Between the two plastic halves of an outdoor crane control, an endless seal has to keep out rain, water jets (IP65) and oil from −15 to +60 °C. It lies in a groove 1.6 mm wide and 2.3 mm deep, whose centre line is 270.5 mm long and 61.5 mm wide, narrows to 46 mm at one end and 33 mm at the other, and turns its four corners at 2 mm radius; a tongue 1 mm wide and 0.8 mm high on the other half enters the groove until the halves meet. The seal must stay in its groove by itself while the case is being closed, and 20,000 are needed a year.

When the halves meet, 2.3 - 0.8 = 1.5 mm of height is left in the groove. A gasket 2 mm high is then squeezed by 25%.

Rubber changes shape but hardly changes volume, so it needs room to spread. A band 1 mm wide has a section of 2 mm², and the closed groove offers 1.6 x 1.5 = 2.4 mm² ahead of the tongue and 0.6 x 0.8 = 0.48 mm² beside it, 2.88 mm² in all. A band as wide as the groove would have 3.2 mm² and would hold the halves apart.

The narrow band is loose in the groove, so 16 round nibs hold it. They are 1.8 mm across, 0.2 mm more than the groove, and about 39 mm apart. The extra rubber at each nib can move along the groove.

Nitrile resists the oil. The gasket is pressed as one ring, so there is no joint to leak, and the mould parts at half height to keep the flash off the two sealing faces.

CAD program (CadQuery, mm):

```python
"""Gasket."""

import math
import cadquery as cq

LENGTH, HALF, FOOT_HALF, NECK_HALF = 277, 32.5, 24, 17.5
WAIST_X, SHOULDER_X = 75, 204
SHOULDER_R = 30
SIDE = 3.5
GROOVE_W = 1.6
GASKET_W = 1
GASKET_H = 2
END_RIM, NIBS = 1.5, 16  # the rims are so much wider at the sloping ends; nibs keep the gasket in its groove


def arc(x, y, r, a0, a1):
    """Start, middle and end of an arc about (x, y)."""
    return [(x + r * math.cos(a), y + r * math.sin(a)) for a in (a0, (a0 + a1) / 2, a1)]


def flip(point):
    return point[0], -point[1]


def plan(inset, corner):
    """An edge of the seal: the case's outline, inset, which stands back at the ends and has rounded corners."""
    # shoulder, between the straight side and the slope to the neck
    slope = math.atan2(HALF - NECK_HALF, LENGTH - SHOULDER_X)
    slope_normal = math.pi / 2 - slope
    shoulder_x = SHOULDER_X - SHOULDER_R * math.tan(slope / 2)
    shoulder_y = HALF - SHOULDER_R
    shoulder_r = SHOULDER_R - inset
    shoulder = arc(shoulder_x, shoulder_y, shoulder_r, slope_normal, math.pi / 2)

    # corner at the neck
    neck_x = LENGTH - inset - END_RIM - corner
    neck_y = shoulder_y + (
        shoulder_r - corner - (neck_x - shoulder_x) * math.sin(slope)
    ) / math.cos(slope)
    neck = arc(neck_x, neck_y, corner, 0, slope_normal)

    # long arc from the waist, and the corner at the foot
    drop = HALF - FOOT_HALF
    waist_r = (WAIST_X**2 + drop**2) / (2 * drop)
    waist_y = HALF - waist_r
    foot_x = inset + END_RIM + corner
    reach = waist_r - inset - corner
    lean = math.asin((WAIST_X - foot_x) / reach)
    foot_y = waist_y + reach * math.cos(lean)
    waist = arc(WAIST_X, waist_y, waist_r - inset, math.pi / 2, math.pi / 2 + lean)
    foot = arc(foot_x, foot_y, corner, math.pi / 2 + lean, math.pi)

    return (
        cq.Workplane("XY")
        .moveTo(*shoulder[0])
        .threePointArc(shoulder[1], shoulder[2])
        .lineTo(*waist[0])
        .threePointArc(waist[1], waist[2])
        .threePointArc(foot[1], foot[2])
        .lineTo(*flip(foot[2]))
        .threePointArc(flip(foot[1]), flip(foot[0]))
        .threePointArc(flip(waist[1]), flip(waist[0]))
        .lineTo(*flip(shoulder[2]))
        .threePointArc(flip(shoulder[1]), flip(shoulder[0]))
        .lineTo(*flip(neck[2]))
        .threePointArc(flip(neck[1]), flip(neck[0]))
        .lineTo(*neck[0])
        .threePointArc(neck[1], neck[2])
        .lineTo(*shoulder[0])
    )


def seal_band(width):
    """A band along the middle of the rim; at the wider ends it runs 0.75 mm inside the middle."""
    outer = plan((SIDE - width) / 2, 2 + width / 2).wire().extrude(GASKET_H)
    inner = plan((SIDE + width) / 2, 2 - width / 2).wire().extrude(GASKET_H)
    return outer.cut(inner)


def spaced(edges, count):
    """Points at equal distances along a chain of edges, half a step from its start."""
    step = sum(e.Length() for e in edges) / count
    points = []
    done = 0
    for edge in edges:
        length = edge.Length()
        while len(points) < count and (len(points) + 0.5) * step <= done + length:
            p = edge.positionAt(((len(points) + 0.5) * step - done) / length)
            points.append((p.x, p.y))
        done += length
    return points


middle = list(plan(SIDE / 2, 2).ctx.pendingEdges)
nibs = (
    cq.Workplane("XY")
    .pushPoints(spaced(middle, NIBS))
    .circle((GROOVE_W + 0.2) / 2)
    .extrude(GASKET_H)
)

result = seal_band(GASKET_W).union(nibs)
```
